Design the rear closure of a 40 mm pneumatic cylinder, 3,000 a year. Datum: its seam with the barrel, on the axis; distances run rearward.

- The barrel (40 mm bore, 54 mm square) takes an O-ring 37 × 1.5. The piston's buffers land 4.5 mm ahead of the datum.
- A 20 mm cushion boss runs in a floating ring 20 × 28 × 7; the rod's end comes to 27 mm.
- Four M6 tie rods on a 38 mm square end at 17 mm. Their sleeve nuts, 9 mm across and 24 mm long, seat at 9.2 mm and end at 33.2 mm.
- Brackets to ISO 15552 locate on a 35 mm spigot, 4 mm high, its root at 33 mm.
- One side takes a G1/4 valve and a needle, M5 × 0.5 on a 2.5 mm seat. The needle's O-ring seals in an 8 mm bore, and a circlip 8 × 0.8 keeps the needle in.

Pressure reaches 12 bar, thrust 1,508 N. The cap is hosed daily, and cost matters.

Most of this part is holes: a chamber, four deep corner bores, a port and a needle seat. Milling them all from solid would cost more than a die shared by 3,000 caps a year, so it is pressure die-cast in A380, then milled where it seals or locates.

Casting wants even walls. The chamber is cored from the barrel side, 30 mm deep, which clears the rod's end by 3 mm. Three curved pockets are cored from the rear, and one slide forms the recesses beside the port. Outer walls have 1 degree of draft and the main cores 1.5.

The pockets cut into the 35 mm spigot. What remains is a broad arc on the port side and two ribs opposite, which still centre a bracket on three sides. The pockets also hold wash water, which is the price of the even walls.

Each corner bore is 9.2 mm wide and 23.8 mm deep, so the sleeve nut stands 0.2 mm proud and takes the bracket. Paint covers the outside.

CAD program (CadQuery, mm):

```python
"""Rear cap. A cored pressure die casting. Origin in the seam with the barrel; Z points into the barrel, so the brief's rearward distances are negative here."""

from math import cos, hypot, radians, sin, sqrt, tan
import cadquery as cq

BORE = 40
EDGE = 0.5
LEAD = 0.3  # lead-in of holes
POINT_ANGLE = 140  # drill points
BARREL_R = 23
CAP_L = 33
CAP_SQUARE = 54
TIE_PITCH = 38  # ISO 15552 TG
LOBE_W = 13
VALLEY_R = 1
LOBE_EDGE_R = 1
CAP_DRAFT = 1
CAP_EDGE_R = 0.6
CORE_DRAFT = 1.5
CAP_CORE_D, CAP_CORE_R, CAP_BORED_L = 23.4, 2, 6  # the cored chamber, and how far behind the seam it is bored
POCKET_R, POCKET_W, POCKET_ARC, POCKET_FLOOR = 17.5, 6.2, 62, 5.5  # cored from the rear, to keep the walls even
POCKET_FROM, POCKET_PITCH = -92, 91  # degrees: the first pocket's place, and the step to the next
RECESSES = (((8, -10.5), 16, 10, 90), ((-5, -27), 16, 6, 12), ((-6, -3.5), 16, 3, 0))  # cored beside the port: place, length, width, turn
RECESS_FLOOR = 17  # from the axis
CAP_PORT_FACE = 26.2
PILOT_D, PILOT_L = 35, 4  # ISO 15552 B and VA
CAP_TIE_HOLE = 6.3
SLEEVE_L = 24
SLEEVE_HOLE = 9.2
SLEEVE_PROUD = 0.2  # a bracket bears on the nuts, so its screws' preload stays out of the tie rods
SPIGOT_L, SPIGOT_EDGE = 4.5, 0.2
SPIGOT_D = BORE - 0.08
GROOVE_D, GROOVE_FROM, GROOVE_W = 37.7, 1.7, 2  # for O-ring 37 x 1.5
CUSHION_BORE = 24
CUSHION_SEAL_D, CUSHION_SEAL_L, CUSHION_LIP = 28, 7, 2  # the groove
CAP_CHAMBER = 30
PORT_D = 13.16
PORT_CORE = 11.8
PORT_THREAD_L, PORT_DRILL_L, PORT_PASSAGE = 11, 13.2, 7
PASSAGE_END = 4  # from the axis
CAP_PORT = (-6, -14)
NEEDLE_ACROSS = 9
CAP_NEEDLE = -25
BYPASS_D, BYPASS_X = 3, 13.7
NEEDLE_BORE = 8
NEEDLE_BORE_L = 6
NEEDLE_D = 5
NEEDLE_CORE = 4.5
NEEDLE_THREAD_X = 12.9
SEAT_D, SEAT_X = 2.5, 11.7
CLIP_GROOVE_D = 8.4
CLIP_GROOVE_W = 0.9
CLIP_FROM = 0.7
SLEEVE_SEAT = SLEEVE_L - SLEEVE_PROUD
TIES = [(sx * TIE_PITCH / 2, sy * TIE_PITCH / 2) for sx, sy in ((1, 1), (-1, 1), (-1, -1), (1, -1))]


def turned(corners):
    """A round piece about Z; corners are (diameter, z)."""
    return cq.Workplane("XZ").polyline([(d / 2, z) for d, z in corners]).close().revolve(360, (0, 0), (0, 1))


def from_side(across, along, corners):
    """A stepped hole that enters the port face; corners are (diameter, depth)."""
    return (
        cq.Workplane("XY", origin=(-CAP_PORT_FACE, across, along))
        .polyline([(depth, d / 2) for d, depth in corners])
        .close()
        .revolve(360, (0, 0), (1, 0))
    )


def point_length(d):
    return d / 2 / tan(radians(POINT_ANGLE / 2))


def lobed_section():
    """Four lobes round the tie rods, with a flat port side."""
    lobe_r = (CAP_SQUARE - TIE_PITCH) / 2
    reach = TIE_PITCH / sqrt(2)
    notch = LOBE_W / sqrt(2)
    edge = hypot(reach + sqrt(lobe_r**2 - (LOBE_W / 2) ** 2), LOBE_W / 2)
    return (
        cq.Sketch()
        .push(TIES)
        .circle(lobe_r)
        .reset()
        .rect(2 * reach, 2 * lobe_r, 45)
        .rect(2 * reach, 2 * lobe_r, -45)
        .push([cq.Location(cq.Vector(0, 0, 0), cq.Vector(0, 0, 1), angle) for angle in (0, 90, 180, 270)])
        .polygon([(notch, 0), (notch + BORE, -BORE), (notch + BORE, BORE), (notch, 0)], mode="s")
        .reset()
        .circle(BARREL_R)
        .push([(lobe_r - CAP_SQUARE / 2, 0)])
        .rect(2 * lobe_r, TIE_PITCH)
        .reset()
        .clean()
        .vertices()
        .filter(lambda v: abs(hypot(v.X, v.Y) - BARREL_R) < 0.01 and abs(v.Y) > 1)
        .fillet(VALLEY_R)
        .reset()
        .vertices()
        .filter(lambda v: abs(hypot(v.X, v.Y) - edge) < 0.01)
        .fillet(LOBE_EDGE_R)
        .reset()
    )


def cap_shell():
    """The cap's outside as it leaves the die."""
    return (
        cq.Workplane(cq.Plane((0, 0, 0), (1, 0, 0), (0, 0, -1)))
        .placeSketch(lobed_section())
        .extrude(CAP_L, taper=CAP_DRAFT)
        .faces("<Z")
        .edges()
        .fillet(CAP_EDGE_R)
    )


def chamber_core():
    """Cores out the chamber from the barrel's side."""
    top = SPIGOT_L + 1
    tip = CAP_CORE_D - 2 * (top + CAP_CHAMBER) * tan(radians(CORE_DRAFT))
    core = turned([(0, top), (CAP_CORE_D, top), (tip, -CAP_CHAMBER), (0, -CAP_CHAMBER)])
    return core.faces("<Z").edges().fillet(CAP_CORE_R)


def pocket_core():
    """Cores out a pocket between ribs from the rear."""
    foot = -CAP_L - PILOT_L - 1
    inner, outer = POCKET_R - POCKET_W / 2, POCKET_R + POCKET_W / 2
    c, s = cos(radians(POCKET_ARC / 2)), sin(radians(POCKET_ARC / 2))
    end = (POCKET_R * c - POCKET_W / 2 * s, POCKET_R * s + POCKET_W / 2 * c)
    return (
        cq.Workplane("XY", origin=(0, 0, foot))
        .moveTo(outer * c, -outer * s)
        .threePointArc((outer, 0), (outer * c, outer * s))
        .threePointArc(end, (inner * c, inner * s))
        .threePointArc((inner, 0), (inner * c, -inner * s))
        .threePointArc((end[0], -end[1]), (outer * c, -outer * s))
        .close()
        .extrude(-foot - POCKET_FLOOR, taper=CORE_DRAFT)
        .faces(">Z")
        .edges()
        .fillet(CAP_CORE_R / 2)
    )


def cap_recess(at, length, width, turn):
    """A core that the die's slide carries beside the port."""
    return (
        cq.Workplane("YZ", origin=(-CAP_SQUARE / 2, *at))
        .slot2D(length, width, turn)
        .extrude(CAP_SQUARE / 2 - RECESS_FLOOR, taper=2 * CORE_DRAFT)
        .faces(">X")
        .edges()
        .fillet(CAP_EDGE_R)
    )


beyond_port_face = (
    cq.Workplane("YZ", origin=(-CAP_PORT_FACE, 0, 0)).rect(2 * CAP_SQUARE, 4 * CAP_L).extrude(-CAP_SQUARE)
)
pilot = turned([
    (0, -CAP_L), (PILOT_D, -CAP_L), (PILOT_D, EDGE - CAP_L - PILOT_L),
    (PILOT_D - 2 * EDGE, -CAP_L - PILOT_L), (0, -CAP_L - PILOT_L)])
spigot = turned([
    (0, 0), (SPIGOT_D, 0), (SPIGOT_D, GROOVE_FROM), (GROOVE_D, GROOVE_FROM), (GROOVE_D, GROOVE_FROM + GROOVE_W),
    (SPIGOT_D, GROOVE_FROM + GROOVE_W), (SPIGOT_D, SPIGOT_L - SPIGOT_EDGE), (SPIGOT_D - 2 * SPIGOT_EDGE, SPIGOT_L), (0, SPIGOT_L)])
cap = cap_shell().cut(beyond_port_face).union(pilot).union(spigot)

# Cushion chamber, bypass, port and needle seat
lip = SPIGOT_L - CUSHION_LIP
cushion = turned([
    (0, SPIGOT_L), (CUSHION_BORE + 2 * LEAD, SPIGOT_L), (CUSHION_BORE, SPIGOT_L - LEAD), (CUSHION_BORE, lip),
    (CUSHION_SEAL_D, lip), (CUSHION_SEAL_D, lip - CUSHION_SEAL_L), (CUSHION_BORE, lip - CUSHION_SEAL_L),
    (CUSHION_BORE, -CAP_BORED_L), (0, -CAP_BORED_L)])
bypass = turned([
    (0, SPIGOT_L), (BYPASS_D, SPIGOT_L), (BYPASS_D, CAP_NEEDLE), (0, CAP_NEEDLE - point_length(BYPASS_D))])
port = from_side(*CAP_PORT, [
    (0, 0), (PORT_D + 2 * LEAD, 0), (PORT_D, LEAD), (PORT_D, PORT_THREAD_L),
    (PORT_CORE, PORT_THREAD_L), (PORT_CORE, PORT_DRILL_L),
    (PORT_PASSAGE, PORT_DRILL_L + point_length(PORT_CORE - PORT_PASSAGE)),
    (PORT_PASSAGE, CAP_PORT_FACE - PASSAGE_END), (0, CAP_PORT_FACE - PASSAGE_END)])
needle = from_side(NEEDLE_ACROSS, CAP_NEEDLE, [
    (0, 0), (NEEDLE_BORE + 2 * LEAD, 0), (NEEDLE_BORE, LEAD), (NEEDLE_BORE, CLIP_FROM),
    (CLIP_GROOVE_D, CLIP_FROM), (CLIP_GROOVE_D, CLIP_FROM + CLIP_GROOVE_W), (NEEDLE_BORE, CLIP_FROM + CLIP_GROOVE_W),
    (NEEDLE_BORE, NEEDLE_BORE_L), (NEEDLE_D, NEEDLE_BORE_L), (NEEDLE_D, CAP_PORT_FACE - NEEDLE_THREAD_X),
    (NEEDLE_CORE, CAP_PORT_FACE - NEEDLE_THREAD_X), (NEEDLE_CORE, CAP_PORT_FACE - SEAT_X),
    (SEAT_D, CAP_PORT_FACE - SEAT_X), (SEAT_D, CAP_PORT_FACE - PASSAGE_END), (0, CAP_PORT_FACE - PASSAGE_END)])
cap = cap.cut(cushion).cut(bypass.translate((-BYPASS_X, NEEDLE_ACROSS, 0))).cut(port).cut(needle)

# Cores
cap = cap.cut(chamber_core())
pocket = pocket_core()
for i in range(3):
    cap = cap.cut(pocket.rotate((0, 0, 0), (0, 0, 1), POCKET_FROM + i * POCKET_PITCH))
for recess in RECESSES:
    cap = cap.cut(cap_recess(*recess))

# Tie rod holes, with seats for the sleeves
tie_hole = turned([
    (0, -CAP_L), (SLEEVE_HOLE + 2 * LEAD, -CAP_L), (SLEEVE_HOLE, LEAD - CAP_L), (SLEEVE_HOLE, SLEEVE_SEAT - CAP_L),
    (CAP_TIE_HOLE, SLEEVE_SEAT - CAP_L), (CAP_TIE_HOLE, 0), (0, 0)])
for x, y in TIES:
    cap = cap.cut(tie_hole.translate((x, y, 0)))

result = cap
```
